In a T-shaped measuring trolley a removable arm meets a long beam at right angles. This piece stiffens that corner. Datum: the beam's middle at the arm's centreline, on its top face; x along the beam, y along the arm.

- Beam: 50 mm wide, top at z = 0.
- Arm: 80 mm wide, from z = −25 to +35, starting at y = 25. It is drawn out along y.
- Saddle over the arm: two upright legs, inner faces at x = ±40.6, from y = −25 to 163. This piece carries their feet.
- Load: 500 N along x on the arm, 442 mm from the beam's inner face.
- A 46 mm spirit level sits on top at x = 82, y = 58.
- Outdoors; carried by hand. 20 a year.

The arm has to slide through the corner, so the stiffener is a flat fork around it. It is laser cut from 4 mm 5052 and welded to the beam and the saddle.

The base strip is 316 mm long and stops 3 mm inside the beam's outer edge, which leaves a ledge for the weld. Two prongs run out to the saddle's end at y = 163.5 and taper from 158 to 112 mm off centre. Their inner edges line up with the saddle's inner faces.

The pull makes 500 N × 442 mm = 221 Nm, or 1,600 N sideways at the tips. If one prong took it all, its 117 mm root would see 24 MPa. One prong has a 50 × 55 mm window. The strip outside it narrows to 27 mm and would see about 107 MPa, away from the welds, where 5052 yields near 190. The other prong seats the level. Left sharp from the laser, the edges could cut the bare hands that carry the trolley. All cut edges are therefore broken by 0.3 mm, top and bottom, before the piece is welded and painted.

The part in CadQuery (millimetres):

```python
"""Gusset. y is measured from the beam's middle."""

import cadquery as cq

GAUGE = 1067
RAIL_HEAD = 60
RAIL_Y = (GAUGE + RAIL_HEAD) / 2
BEAM_WIDE = 50
ARM_WIDE = 80
GUSSET_T, GUSSET_HALF, GUSSET_TIP, GUSSET_END = 4, 158, 112, -400
SADDLE_PLAY = 0.6
EDGE_BREAK = 0.3  # on all cut edges, top and bottom, before welding and painting

out, tip, fork = -BEAM_WIDE / 2 + 3, GUSSET_END + RAIL_Y, ARM_WIDE / 2 + SADDLE_PLAY
half = [(GUSSET_HALF, out), (GUSSET_HALF, BEAM_WIDE / 2), (GUSSET_TIP, tip), (fork, tip), (fork, BEAM_WIDE / 2 - 1)]

window = (
    cq.Workplane("XY")
    .center(-79, 77.5)
    .rect(50, 55)
    .extrude(GUSSET_T)
    .edges("|Z")
    .fillet(6)
)

gusset = (
    cq.Workplane("XY")
    .polyline(half + [(-x, y) for x, y in half[::-1]])
    .close()
    .extrude(GUSSET_T)
    .edges("|Z and <Y")
    .fillet(2)
    .edges("|Z")
    .filter(lambda e: abs(e.Center().x) > fork + 1 and e.Center().y > 0)
    .fillet(8)
    .cut(window)
    .faces("|Z")
    .edges()
    .chamfer(EDGE_BREAK)
)

result = gusset
```
